The last link of an inflatable gripper presses on a bottle about 70 mm across. Bare coated cloth is too slippery, so the finger needs a gripping face. Datum: the middle of the finger's root, x to the tip, y up.

- The bottle and its load weigh 20.4 N on a walk, and may be damp. The finger presses with 27 N, and an equal face presses from the other side.
- The finger's flat inner wall: its upper edge runs at about y = 40 to 43; its lower edge rises from -43 at x = 6 to -18 at x = 32.
- Ears for 2.5 mm cable ties, with holes at (15, 44) and (15, -34).
- The knuckle before it bends up to x = 0; nothing may stiffen it there.
- A 0.1 mm steel spring leaf lies on the wall up to x = 20. Its end must be covered.
- Ten a year.

Two faces at 27 N need a friction of 20.4 / 54 = 0.38. Natural rubber on a damp bottle should give about 0.5, which holds 27 N; that wants a test with a wet bottle.

The pad is laser-cut from 2 mm sheet, soft enough to follow the finger and thick enough to bury the spring leaf's end. It runs from x = 9 to 30. That keeps it 9 mm clear of the part that bends, and carries it 10 mm past the leaf's tip.

Its outline is the finger's own between those two lines, so the rubber uses the full height of the wall without overhanging it. It takes in both ears, with 3.4 mm holes in line with the finger's. The pad is glued to the wall and the leaf, and two ties can then hold it at its ends, where a bottle sliding down would otherwise start to peel it.

The model, in CadQuery:

```python
"""Finger pad."""

import math
import cadquery as cq

CLOTH = 0.5  # nylon with a TPU coat on both faces; it bears 20 N/mm, and a seam 6 N/mm in peel
SEAM = 5
LAP = 5  # a cushion's mouth lies this far on the cuff of its fold
TIE_HOLE, EAR_RADIUS, EAR_FOOT = 3.4, 4.5, 22
FOLD_HALF, FOLD_BULGE, FOLD_EDGE, FOLD_CUFF = 22, 31, 43, 6
ROWS = [(14, 7, 26, 33, 1), (24, 12, 25, 34, 0.95), (36, 12, 23, 29, 1), (44, 10, 20, 16, 1.3), (48, 9, 19, 2, 1.6)]
EARS = [(15, 44), (15, -34)]
FINGER_PAD = (9, 30)
GRIP_PAD_THICK = 2


def eased(rows, count):
    """Rows at even steps, on curves through the given ones that never overshoot them."""
    steps = [math.hypot(b[0] - a[0], max(abs(v - u) for u, v in zip(a[1:], b[1:]))) for a, b in zip(rows, rows[1:])]
    rates = [[(v - u) / h for u, v in zip(a, b)] for a, b, h in zip(rows, rows[1:], steps)]
    slopes = [rates[0], *([2 * p * q / (p + q) if p * q > 0 else 0 for p, q in zip(a, b)] for a, b in zip(rates, rates[1:])), rates[-1]]
    out = []
    for i in range(count):
        s, k = i * sum(steps) / (count - 1), 0
        while k < len(steps) - 1 and s > steps[k]:
            s, k = s - steps[k], k + 1
        t, h = s / steps[k], steps[k]
        out.append([(1 + 2 * t) * (1 - t) ** 2 * a + t * (1 - t) ** 2 * h * p + t * t * (3 - 2 * t) * b + t * t * (t - 1) * h * q for a, b, p, q in zip(rows[k], rows[k + 1], slopes[k], slopes[k + 1])])
    return out


def seam_rows():
    """The margin as rows (x, low, high). It lies a full seam from the air room, measured square to its foot, and is as wide as a fold where it laps one."""
    feet = eased([(LAP, 0, FOLD_HALF - CLOTH, FOLD_BULGE, 1), *ROWS], 60)
    margin = 2 * CLOTH + SEAM
    start, end = FOLD_CUFF, feet[-1][0]
    steps = math.ceil((end - start) / 4)

    def reach(x, way):
        beside_room = [way * y + half + math.sqrt(margin**2 - (x - at) ** 2) for at, y, half, *_ in feet if abs(x - at) < margin]
        beside_fold = FOLD_EDGE - max(x - FOLD_CUFF, 0)
        return round(max(*beside_room, beside_fold), 1)

    stations = [start + (end - start) * k / steps for k in range(steps + 1)]
    return [(0, -FOLD_EDGE, FOLD_EDGE), *((x, -reach(x, -1), reach(x, 1)) for x in stations)]


rows = seam_rows()


def rim(x, way):
    """The point at x on the margin's upper (way 1) or lower (way -1) rim."""
    side = 2 if way > 0 else 1
    a, b = next((a, b) for a, b in zip(rows, rows[1:]) if x <= b[0])
    t = (x - a[0]) / (b[0] - a[0])
    return x, (1 - t) * a[side] + t * b[side]


start, end = FINGER_PAD
thickness = GRIP_PAD_THICK

# The welded margin
piece = (
    cq.Workplane("XY")
    .polyline([(x, low) for x, low, high in rows] + [(x, high) for x, low, high in reversed(rows)])
    .close()
    .extrude(thickness)
)

# Its ears
for x, y in EARS:
    way, near, far = math.copysign(1, y), x - EAR_FOOT / 2, x + EAR_FOOT / 2
    shoulder = y + way * 0.6 * EAR_RADIUS
    corners = [rim(near, way), (near, 0), (far, 0), rim(far, way), (x + 0.8 * EAR_RADIUS, shoulder), (x - 0.8 * EAR_RADIUS, shoulder)]
    piece = piece.union(cq.Workplane("XY").polyline(corners).close().extrude(thickness))
    piece = piece.union(cq.Workplane("XY").center(x, y).circle(EAR_RADIUS).extrude(thickness))

piece = piece.cut(cq.Workplane("XY").pushPoints(EARS).circle(TIE_HOLE / 2).extrude(thickness))

# The pad's length of the outline
result = piece.intersect(
    cq.Workplane("XY")
    .box(end - start, 4 * FOLD_EDGE, 2 * thickness, centered=(False, True, True))
    .translate((start, 0, 0))
)
```
